The rear body of a small aircraft carries wing, boom, camera lift and electronics, in rain; 60 are needed a year. With x forward from the wing root's leading edge and z up, in mm, it meets the nose at x 4, a 28 wide wing box on M4 screws at x -17, -118 and -266, z 152, wing roots of 327 chord at y ±14, a 24 diameter, 75.5 long boom socket from x -372 at z 124.5 with an M4 cross screw at x -336 and a 3 mm peg at x -366 that stands up to z 137.5, a 61 diameter camera collar, with a fork 62 across under it, that rises 57 through the belly at x -67 on 6 mm rails 39 ahead and behind, its lift bracket at x -108, y -31.5 and -37.5, z 84.5, an electronics tray on screws at x -130 and -254, y ±33, z 74, and a 24 square satellite receiver on a shelf at x -286, z 140. The belly, at z 53, takes 310 N in landings; the wing box lifts with 210 N.

So many seats in one light shell, at 60 a year, call for sintered PA12: no mould, and the frames come with the wall. The wall is 1.1 mm thick. A 2 mm frame, 8 mm deep at the sides and belly and closed by a beam on top, stands under each wing-box screw, so the 210 N goes into a ring and not into thin skin. Each of these screws, and the boom's, gets a melted-in M4 insert.

The belly is flat, to spread the landing load, and is built face down. The collar passes a 63.4 mm well with 1.2 mm clearance all round, and the fork under it with 0.7 mm. The well is lined up to z 82, which keeps wet grass away from the electronics. The rails stand in 6.2 mm bores, 5.5 mm deep, in feet on the belly.

The boom socket is bonded into a 24.2 mm bore. Three 5 × 26 mm slots under the rear end let cooling air out. Loose powder leaves by the open front and the wing bay.

Rain seeps in through the 0.3 mm gap round the wing roots. Without drains the frames would dam it up to 7 mm deep on the belly, and the lift motor hangs 1.4 mm above that floor. So each pocket that frames, well and nose joint leave on the floor has its own 8 mm drain holes, at y ±24, at x -11, -26, -98, -190 and -272. They pass beside the 36 mm wide skids that are stuck under the belly, and none of them opens under the lift motor.

Smaller drains might not run. Over a 3 mm hole, surface tension bears 4 × 0.073 N/m / 0.003 m = 97 Pa, or 9.9 mm of water: more than the 7 mm on the floor, 1.1 mm in the wall and 1.5 mm of hanging drop together. Over 8 mm it bears 3.7 mm, of which wall and drop take about 3, so the drains hold back less than 1 mm. Yet water also clings to a level plastic floor, in puddles about 3 mm thick (2 × 2.7 mm × sin 35°, at a contact angle of 70°), and these can still touch the motor. So its terminals and encoder board need a coat of lacquer before it flies in rain.

CAD program (CadQuery, mm):

```python
"""Pod."""

import math
import cadquery as cq

FAR = 1200  # beyond any piece
BOND = 0.1  # glue line
LEAD_IN = 0.4
M4_WASHER = (4.3, 9, 0.8)  # ISO 7089: bore, outside, thickness
M4_INSERT = (5, 6)
SMALL_PILOT = 1.7
PILOT_DEPTH = 8.7
HALF_SPAN = 1067
LEAD_X = (0, -45)
CHORD = (328, 226)
CHORD_Z = (166.5, 175.5)
THICKNESS = (50.5, 39.5)
CAMBER = 0.04
SKIN = 0.8
INNER, MIDDLE, OUTER = range(3)
SLIDE_GAP, HOOP_DEPTH = 0.5, 1.5
STEP = SKIN + SLIDE_GAP  # each segment of the telescoping wing steps in by this all round, and is thinner by the hoops that surround it; only the inner one meets this part
ROOT_Y = 14
POST_D = 6.4
BOOM_Z = 124.5
SOCKET_D = 24
SOCKET_DEPTH = 75
SOCKET_FLOOR = 2
SOCKET_FLANGE = (26, 1.5)
BOOM_SCREW_X = -336
BOOM_SCREW_Z = 140.5
BOOM_PEG_X, BOOM_PEG, BOOM_PEG_FOOT, BOOM_KEYWAY = -366, (3, 8), 5, 3.1
POD_ROWS = [
    (-372, 16, 107, 158, 128, 2.0, 2.0),
    (-366, 25, 103, 169, 135, 2.1, 2.0),
    (-355, 35, 97, 179, 140, 2.3, 2.0),
    (-335, 46, 86, 188, 142, 2.5, 2.1),
    (-300, 55, 67, 196, 138, 2.6, 2.4),
    (-262, 60, 49, 202, 132, 2.6, 2.6),
    (-170, 62, 48, 209, 128, 2.6, 2.6),
    (-70, 62, 48, 208, 128, 2.6, 2.6),
    (10, 60, 50, 202, 128, 2.5, 2.6),
    (75, 57, 58, 195, 129, 2.4, 2.5),
    (140, 50, 76, 186, 132, 2.3, 2.3),
    (180, 42, 87, 180, 135, 2.1, 2.1),
    (215, 32, 102, 171, 138, 2.0, 2.0),
    (240, 23, 116, 162, 139, 2.0, 2.0),
]
POD_END = POD_ROWS[0][0]
WALL, BELLY_Z = 1.1, 53
SPLIT_X = 4
FRAMES_X, FRAME_T, FRAME_DEPTH, BEAM_Z = (-17, -118, -266), 2, 8, 132
SADDLE_X, SADDLE_Z, BOX_FOOT_Z, SEAM = (-315, -8), 168, 152, 0.3
DECK_X, DECK_WIDTH, DECK_BAR = (-302, -25), 84, 10  # openings under the wing
BOX_POST_D = 10.4
OUTLETS_X, OUTLET = (-292, -301, -310), (5, 26)
DRAINS_X, DRAIN_Y, DRAIN_D = (-11, -26, -98, -190, -272), 24, 8  # a pair for each pocket of the floor, beside the skids; wide enough to run against surface tension
ARCH_Z = 179.5
AVIONICS_X = -192
AVIONICS_Z = 74
AVIONICS_SCREWS = [(x, y) for x in (-62, 62) for y in (-33, 33)]
RECEIVER, RECEIVER_X, SHELF_Z = (24, 24, 9), -286, 140
PAN_X = -67
COLLAR_D = 61
COLLAR_GAP = 1.2
RAILS = ((39, 0), (-39, 0))
RAIL_D = 6
RAIL_Z = (54.5, 166.5)
RUNNER, RUNNER_Z, WELL_Z, LINER_Z = (10, 14), (60, 100), 58, 82
LIFT_AT = (-41, -21)
LIFT_Z = 84.5
BRACKET_SCREWS = ((0, -10.5), (0, -16.5))


def about(middle, width):
    return middle - width / 2, middle + width / 2


def wider(span, by):
    return span[0] - by, span[1] + by


def between(pair, share):
    return pair[0] + (pair[1] - pair[0]) * share


ALL = about(0, 2 * FAR)


def block(xs, ys, zs, corner=0):
    """A box between limits, its upright edges rounded by corner."""
    box = cq.Workplane(origin=(xs[0], ys[0], zs[0])).box(xs[1] - xs[0], ys[1] - ys[0], zs[1] - zs[0], centered=False)
    return box.edges("|Z").fillet(corner) if corner else box


def axis_of(*place):
    """The ends of the line that the one pair among x, y and z gives."""
    return [cq.Vector(*(v[k] if isinstance(v, tuple) else v for v in place)) for k in (0, 1)]


def boss(d, x, y, z):
    """A cylinder along the coordinate that is a pair."""
    start, end = axis_of(x, y, z)
    return cq.Workplane(obj=cq.Solid.makeCylinder(d / 2, (end - start).Length, start, end - start))


def bore(d, x, y, z, lead_in=0):
    """The tool for a hole along the coordinate that is a pair, chamfered where it starts."""
    hole = boss(d, x, y, z)
    if lead_in:
        start, end = axis_of(x, y, z)
        hole = hole.union(cq.Workplane(obj=cq.Solid.makeCone(d / 2 + lead_in, d / 2, lead_in, start, end - start)))
    return hole


def camber_line(share):
    return 1 - ((share - 0.4) / (0.4 if share < 0.4 else 0.6)) ** 2


def half_thickness(u, thickness):
    return 5 * thickness * (0.2969 * math.sqrt(u) - 0.126 * u - 0.3516 * u ** 2 + 0.2843 * u ** 3 - 0.1036 * u ** 4) + SKIN / 2 * u


def airfoil(lead, chord, thickness, camber, inset):
    """A NACA four-digit section behind the point lead, drawn in by inset and cut off where it is one skin thick."""
    def spot(t):
        return cq.Vector(-t * t * chord, 0, camber * chord * camber_line(t * t) + math.copysign(half_thickness(t * t, thickness), t))

    last, beyond = 0.5, 1
    for _ in range(30):
        u = (last + beyond) / 2
        last, beyond = (u, beyond) if half_thickness(u, thickness) > 1.03 * inset + SKIN / 2 else (last, u)
    points = []
    for k in range(-14, 15):
        t = math.sqrt(last) * k / 14
        way = (spot(t + 1e-4) - spot(t - 1e-4)).normalized()
        points.append(lead + spot(t) + cq.Vector(-way.z, 0, way.x) * inset)
    return cq.Wire.assembleEdges([
        cq.Edge.makeSpline(points, parameters=list(range(len(points)))),
        cq.Edge.makeLine(points[-1], points[0]),
    ])


def wing_station(y, segment=INNER):
    """The leading edge, chord and thickness that a segment's section is drawn in from."""
    share = y / HALF_SPAN
    return cq.Vector(between(LEAD_X, share), y, between(CHORD_Z, share)), between(CHORD, share), between(THICKNESS, share) - 2 * HOOP_DEPTH * segment


def wing_section(y, segment, inset=0):
    return airfoil(*wing_station(y, segment), CAMBER, STEP * segment + inset)


def even(rows, count):
    """Rows at even steps, on curves that pass through the given ones and never overshoot them."""
    steps = [math.hypot(b[0] - a[0], 2 * max(abs(v - u) for u, v in zip(a[1:4], b[1:4]))) for a, b in zip(rows, rows[1:])]
    rates = [[(v - u) / h for u, v in zip(a, b)] for a, b, h in zip(rows, rows[1:], steps)]
    slopes = [rates[0], *([2 * p * q / (p + q) if p * q > 0 else 0 for p, q in zip(a, b)] for a, b in zip(rates, rates[1:])), rates[-1]]
    out = []
    for i in range(count):
        s, k = i * sum(steps) / (count - 1), 0
        while k < len(steps) - 1 and s > steps[k]:
            s, k = s - steps[k], k + 1
        t, h = s / steps[k], steps[k]
        out.append([(1 + 2 * t) * (1 - t) ** 2 * a + t * (1 - t) ** 2 * h * p + t * t * (3 - 2 * t) * b + t * t * (t - 1) * h * q
                    for a, b, p, q in zip(rows[k], rows[k + 1], slopes[k], slopes[k + 1])])
    return out


def pod_body(inset):
    """The pod with its flat belly, drawn in all round by inset."""
    rows, sections = even(POD_ROWS, 30), []
    for k, (x, width, bottom, top, widest, above, below) in enumerate(rows):
        back, ahead = rows[max(k - 1, 0)], rows[min(k + 1, len(rows) - 1)]
        side, under, over = (inset * math.hypot(1, (ahead[i] - back[i]) / (ahead[0] - back[0])) for i in (1, 2, 3))
        points = []
        for step in range(24):
            c, s = math.cos(step * math.pi / 12), math.sin(step * math.pi / 12)
            full, height = (above, top - over - widest) if s > 0 else (below, widest - bottom - under)
            r = (abs(c) ** full + abs(s) ** full) ** (-1 / full)
            points.append(cq.Vector(x, (width - side) * r * c, widest + height * r * s))
        sections.append(cq.Wire.assembleEdges([cq.Edge.makeSpline(points, periodic=True, parameters=list(range(25)))]))
    return cq.Workplane(obj=cq.Solid.makeLoft(sections)).cut(block(ALL, ALL, (0, BELLY_Z + inset)))


def pod_part(inset, xs=ALL, zs=ALL):
    return pod_body(inset).intersect(block(xs, ALL, zs))


def wing_roots(inset, start):
    """The room that both wing roots sweep on their way into the pod."""
    section = wing_section(ROOT_Y, INNER, inset).moved(cq.Location((0, start - ROOT_Y, 0)))
    root = cq.Workplane(obj=cq.Solid.extrudeLinear(section, [], cq.Vector(0, 70, 0)))
    return root.union(root.mirror("XZ"))


def insert_hole(size, x, z):
    """The seat of a heat-set insert, with room under it for the screw's tip."""
    return bore(size[0], x, 0, (z, z - size[1])).union(bore(size[0] - 0.6, x, 0, (z, z - size[1] - 2.5)))


SOCKET_MOUTH = POD_END - SOCKET_FLANGE[1]
SOCKET_END = SOCKET_MOUTH + SOCKET_DEPTH + SOCKET_FLOOR
BOOM_INSERT_Z = BOOM_Z - SOCKET_D / 2 - 0.5

frames = cq.Workplane()
for x in FRAMES_X:
    frames = frames.union(block(about(x, FRAME_T), ALL, (0, SADDLE_Z)))
frames = frames.cut(pod_part(FRAME_DEPTH, wider(DECK_X, 15), (0, BEAM_Z)))
for x in FRAMES_X:
    frames = frames.union(boss(BOX_POST_D - 0.8, x, 0, (BOX_FOOT_Z - 11, SADDLE_Z)))
# Arched bulkhead at the joint with the nose
frames = (
    frames
    .union(block((SPLIT_X - FRAME_T, FAR), ALL, (BOX_FOOT_Z, FAR)))
    .cut(block((SPLIT_X - FRAME_T, FAR), about(0, DECK_WIDTH), (0, ARCH_Z)))
)

deck = wing_roots(-SEAM - WALL, ROOT_Y + 2)
for xs in zip((DECK_X[0] - DECK_BAR / 2, *FRAMES_X[:0:-1]), FRAMES_X[::-1]):
    deck = deck.cut(block(wider(xs, -DECK_BAR / 2), about(0, DECK_WIDTH), ALL, 5))
deck = deck.intersect(block((DECK_X[0] - DECK_BAR, DECK_X[1] + DECK_BAR + 2), ALL, (0, SADDLE_Z)))

room = (
    pod_part(WALL, (POD_END + 2, SPLIT_X + 1))
    .cut(frames)
    .cut(deck)
    # Boom housing, its cross web, the well of its screw and the receiver's shelf
    .cut(boss(SOCKET_D + 2.4, (POD_END, SOCKET_END), 0, BOOM_Z))
    .cut(block((POD_END, BOOM_PEG_X + 4), about(0, BOOM_KEYWAY + 4), (BOOM_Z, BOOM_Z + SOCKET_D / 2 + 3)))
    .cut(block(about(SOCKET_END - 1.4, FRAME_T), ALL, (BOOM_Z - 18, SHELF_Z)))
    .cut(boss(M4_WASHER[1] + 3, BOOM_SCREW_X, 0, ALL))
    .cut(block(about(RECEIVER_X, RECEIVER[0]), about(0, RECEIVER[1]), (SHELF_Z - 1.5, SHELF_Z)))
    # Rim and liner of the turret's well, the feet of its rails and the post of its lift
    .cut(boss(COLLAR_D + 2 * (COLLAR_GAP + WALL), PAN_X, 0, (0, LINER_Z)))
    .cut(boss(COLLAR_D + 2 * (COLLAR_GAP + FRAME_T), PAN_X, 0, (0, WELL_Z)))
    .cut(block(FRAMES_X[1::-1], about(0, FRAME_T), (0, WELL_Z)))
)
for x, y in RAILS:
    room = room.cut(boss(RUNNER[0], PAN_X + x, y, (0, RUNNER_Z[0])))
lift_post = block(about(0, POST_D), wider((BRACKET_SCREWS[1][1], BRACKET_SCREWS[0][1]), POST_D / 2), (0, LIFT_Z), 2)
room = room.cut(lift_post.translate((PAN_X + LIFT_AT[0], LIFT_AT[1], 0)))
for x, y in AVIONICS_SCREWS:
    room = room.cut(boss(POST_D, AVIONICS_X + x, y, (0, AVIONICS_Z)))

pod = (
    pod_part(0, (-FAR, SPLIT_X))
    .cut(room)
    # Wing saddle
    .cut(block(SADDLE_X, ALL, (SADDLE_Z, FAR)))
    .cut(block(SADDLE_X, about(0, 2 * ROOT_Y + 1), (BOX_FOOT_Z, FAR)))
    .cut(wing_roots(-SEAM, ROOT_Y))
    .cut(bore(COLLAR_D + 2 * COLLAR_GAP, PAN_X, 0, (0, LINER_Z)))
    .cut(bore(SOCKET_D + 2 * BOND, (POD_END, SOCKET_END), 0, BOOM_Z, LEAD_IN))
    .cut(block((POD_END, BOOM_PEG_X + 2.5), about(0, BOOM_KEYWAY + 1), (BOOM_Z, BOOM_Z + BOOM_PEG_FOOT + BOOM_PEG[1] + 0.5)))
    .cut(bore(M4_WASHER[1] + 2 * SEAM, BOOM_SCREW_X, 0, (BOOM_SCREW_Z, FAR)))
    .cut(bore(M4_INSERT[0] + 0.3, BOOM_SCREW_X, 0, (BOOM_INSERT_Z, FAR)))
    .cut(insert_hole(M4_INSERT, BOOM_SCREW_X, BOOM_INSERT_Z))
)
for x in FRAMES_X:
    pod = pod.cut(insert_hole(M4_INSERT, x, BOX_FOOT_Z))
for x, y in RAILS:
    pod = pod.cut(bore(RAIL_D + 2 * BOND, PAN_X + x, y, (RUNNER_Z[0], RAIL_Z[0]), LEAD_IN))
for x, y in AVIONICS_SCREWS:
    pod = pod.cut(bore(SMALL_PILOT, AVIONICS_X + x, y, (AVIONICS_Z, AVIONICS_Z - PILOT_DEPTH)))
for x, y in BRACKET_SCREWS:
    pod = pod.cut(bore(SMALL_PILOT, PAN_X + LIFT_AT[0] + x, LIFT_AT[1] + y, (LIFT_Z, LIFT_Z - PILOT_DEPTH)))
for x in OUTLETS_X:
    pod = pod.cut(block(about(x, OUTLET[0]), about(0, OUTLET[1]), (0, BOOM_Z - 30), 2))
for x in DRAINS_X:
    for y in about(0, 2 * DRAIN_Y):
        pod = pod.cut(bore(DRAIN_D, x, y, (0, AVIONICS_Z)))

result = pod
```
